We need the outer housing of a battery-powered finger that presses switches. Datum: middle of the box; x right, y rear, z up, in mm.

- Arm: 7.2 wide, 3 high, leaves the front at x 0 and sweeps z 0.2 to 15.2. Its head, 7.2 by 13.8, passes out from inside.
- Drive: enters from the rear. Two rails butt on the front wall at y -15.85, outer faces x ±6.6, and need centring.
- Chassis: 31.8 wide at y 14. Two 2 mm thread-forming screws reach forward from y -8.5 to -13.3 at x ±10.2, z -11.6.
- Rear cover: meets at y 14.75, lip 31.8 square. Beads 0.3 high on top, hooks 0.5 below, 5 wide, at x ±7, y 13.4.
- Touch leaf: meets the roof at z 15.9, y 4; the user must find the area round x 0, y 0.
- Mounting pad: 28 square, underneath.

Stall puts 26 N upward at y -26. Outside 38 at most. Indoors. 200,000 a year.

Everything enters from the rear, so the shell is one ABS injection moulding with an open back. A core forms the inside with 0.6 degrees of draft. Four slides keep the outside square, 34.5 mm across, and form the mark on top.

The front wall is 1.4 mm thick. Its slot is 8.2 by 15.4 mm: 0.5 mm beside the arm, 0.2 mm beyond each end of its sweep, and enough height for the head.

Two posts, 4.2 mm across with 1.6 mm pilot holes, take the chassis screws, and a rib ties each to the floor. Two cheeks stand 0.1 mm outside the rails, with chamfered crests that lead them in.

Shallow grooves in the roof take the cover's beads, and two windows in the floor take its hooks; the pad covers these. A ring 14 mm across and 0.3 mm deep shows where to touch and leaves about 1.1 mm of roof under it.

The part in CadQuery (millimetres):

```python
"""Shell."""

import math

import cadquery as cq

CUBE = 34.5
EDGE_R = 2.5
SLOT_W, SLOT_H, SLOT_R = 8.2, 15.4, 0.6  # rises from the middle of the front
RING_D, RING_W, MARK_DEPTH, MARK_EDGE_R = 14, 0.8, 0.3, 0.15  # touch ring
SQUARE, SQUARE_R, SQUARE_W = 5, 1.8, 0.5  # touch mark within the ring
WALL, RIM_WALL, INNER_R = 1.4, 1.25, 0.8
DRAFT = 0.6
SLOPE = math.tan(math.radians(DRAFT))
LEAD_IN = 0.3
RIB = 1.1
POST_X, POST_Z, POST_D, POST_END, POST_PILOT, POST_FLOOR = 10.2, -11.6, 4.2, -8.5, 1.6, 0.4  # screw posts
CHEEK_L, CHEEK_H = 12, 1.8  # ribs that centre the drive behind the slot
FIT_PLAY, RAMP = 0.1, 0.6  # play and lead-in of the ribs that locate the drive
HALF = CUBE / 2
SEAM = HALF - EDGE_R
FRONT = WALL - HALF
MOUTH = HALF - RIM_WALL
LIP_PLAY = 0.1
CATCH_X, CATCH_L, CATCH_Y = 7, 5, 13.4  # two beads on top, two hooks underneath
BEAD_H = 0.3
CATCH_RAMP = 0.8
CATCH_LAND = 0.25
CATCH_PLAY = 0.02
LIP = MOUTH - LIP_PLAY
WING_SPAN = 10.8
GUIDE_PLAY = 0.1
PLATE_T = 1.1
GROOVE_FLOOR = WING_SPAN / 2 + GUIDE_PLAY
RAIL_BACK = GROOVE_FLOOR + PLATE_T
POSTS = [(side * POST_X, POST_Z) for side in (-1, 1)]


def across(y):
    """The workplane at y, seen from the front; its normal points to the front."""
    return cq.Workplane("XZ", origin=(0, y, 0))


def catch_section(x, side, height, back, play=0.0):
    """Section at x of a catch on the cover's upper (side 1) or lower lip; back is the run of its rear flank."""
    crest, front, rear = side * (LIP + height + play), CATCH_Y - CATCH_LAND - play, CATCH_Y + play
    return (
        cq.Workplane("YZ", origin=(x, 0, 0))
        .polyline([(front - CATCH_RAMP, side * LIP), (rear + back, side * LIP), (rear, crest), (front, crest)])
        .close()
    )


def room_outline(inset):
    """Outline of the shell's inside, drawn in from the mouth by inset."""
    width = 2 * (MOUTH - inset)
    return cq.Sketch().rect(width, width).vertices().fillet(EDGE_R - RIM_WALL - inset)


def shell_room():
    """The inside of the shell, without its posts and ribs"""
    depth = SEAM - FRONT
    room = (
        across(SEAM)
        .placeSketch(room_outline(0), room_outline(depth * SLOPE).moved(cq.Location(cq.Vector(0, 0, depth))))
        .loft(ruled=True)
        .faces("<Y")
        .edges()
        .fillet(INNER_R)
    )
    # grooves for the cover's beads
    for side in (-1, 1):
        groove = catch_section(side * CATCH_X, 1, BEAD_H, BEAD_H, CATCH_PLAY)
        room = room.union(groove.extrude(CATCH_L / 2 + LEAD_IN, both=True))
    return room


def arm_slot():
    """The slot in the front, through the wall and its inner rounding."""
    return (
        across(FRONT + INNER_R + LEAD_IN)
        .center(0, SLOT_H / 2)
        .rect(SLOT_W, SLOT_H)
        .extrude(WALL + INNER_R + 2 * LEAD_IN)
        .edges("|Y")
        .fillet(SLOT_R)
    )


def floor_rib(x, z, length, height):
    """A drafted rib along Z, centred at x and z, that stands on the inside of the front."""
    inset = height * SLOPE
    return (
        across(FRONT)
        .center(x, z)
        .rect(RIB, length)
        .workplane(offset=-height)
        .rect(RIB - 2 * inset, length - 2 * inset)
        .loft(ruled=True)
    )


def turned(x, z, profile):
    """A round body about the axis along Y at x and z; profile holds points (radius, y)."""
    return cq.Workplane("XY", origin=(x, 0, z)).polyline(profile).close().revolve(360, (0, 0, 0), (0, 1, 0))


room, slot = shell_room(), arm_slot()
shell = (
    cq.Workplane("XY", origin=(0, -EDGE_R / 2, 0))
    .box(CUBE, CUBE - EDGE_R, CUBE)
    .edges("|Y or <Y")
    .fillet(EDGE_R)
    .cut(room)
    .cut(slot)
)

# touch mark
mark_plane = cq.Workplane("XY", origin=(0, 0, HALF - MARK_DEPTH))
ring = mark_plane.circle(RING_D / 2).circle(RING_D / 2 - RING_W).extrude(MARK_DEPTH)
square_core = (
    cq.Workplane("XY", origin=(0, 0, HALF - MARK_DEPTH))
    .rect(SQUARE - 2 * SQUARE_W, SQUARE - 2 * SQUARE_W)
    .extrude(MARK_DEPTH)
    .edges("|Z")
    .fillet(SQUARE_R - SQUARE_W)
)
square = (
    cq.Workplane("XY", origin=(0, 0, HALF - MARK_DEPTH))
    .rect(SQUARE, SQUARE)
    .extrude(MARK_DEPTH)
    .edges("|Z")
    .fillet(SQUARE_R)
    .cut(square_core)
)
reach = RING_D / 2 + RING_W
shell = (
    shell.cut(ring)
    .cut(square)
    .edges(cq.selectors.BoxSelector((-reach, -reach, HALF - MARK_EDGE_R / 2), (reach, reach, HALF + MARK_EDGE_R / 2)))
    .fillet(MARK_EDGE_R)
)

# windows for the cover's hooks, under the pad
window_w = CATCH_RAMP + CATCH_LAND + 2 * CATCH_PLAY
windows = (
    cq.Workplane("XY", origin=(0, CATCH_Y + CATCH_PLAY - window_w / 2, -HALF))
    .rarray(2 * CATCH_X, 1, 2, 1)
    .rect(CATCH_L + 2 * LEAD_IN, window_w)
    .extrude(WALL)
    .edges("|Z")
    .fillet(LEAD_IN / 2)
)
shell = shell.cut(windows)

# posts for the chassis, each tied to the floor by a rib
post_h = POST_END - FRONT
post_profile = [
    (0, FRONT),
    (POST_D / 2, FRONT),
    (POST_D / 2 - post_h * SLOPE, POST_END),
    (0, POST_END),
]
pilot_profile = [
    (0, FRONT + POST_FLOOR),
    (POST_PILOT / 2 - (post_h - POST_FLOOR) * SLOPE, FRONT + POST_FLOOR),
    (POST_PILOT / 2 - LEAD_IN * SLOPE, POST_END - LEAD_IN),
    (POST_PILOT / 2 + LEAD_IN, POST_END),
    (0, POST_END),
]
for x, z in POSTS:
    shell = (
        shell.union(turned(x, z, post_profile))
        .union(floor_rib(x, (z - MOUTH) / 2, MOUTH + z, post_h - WALL))
        .cut(turned(x, z, pilot_profile))
    )

# cheeks that take the drive's rails between them
cheek = (
    floor_rib(RAIL_BACK + FIT_PLAY + RIB / 2, 0, CHEEK_L, CHEEK_H)
    .faces(">Y")
    .edges("<X")
    .chamfer(RAMP)
)
shell = shell.union(cheek).union(cheek.mirror("YZ"))

result = shell
```
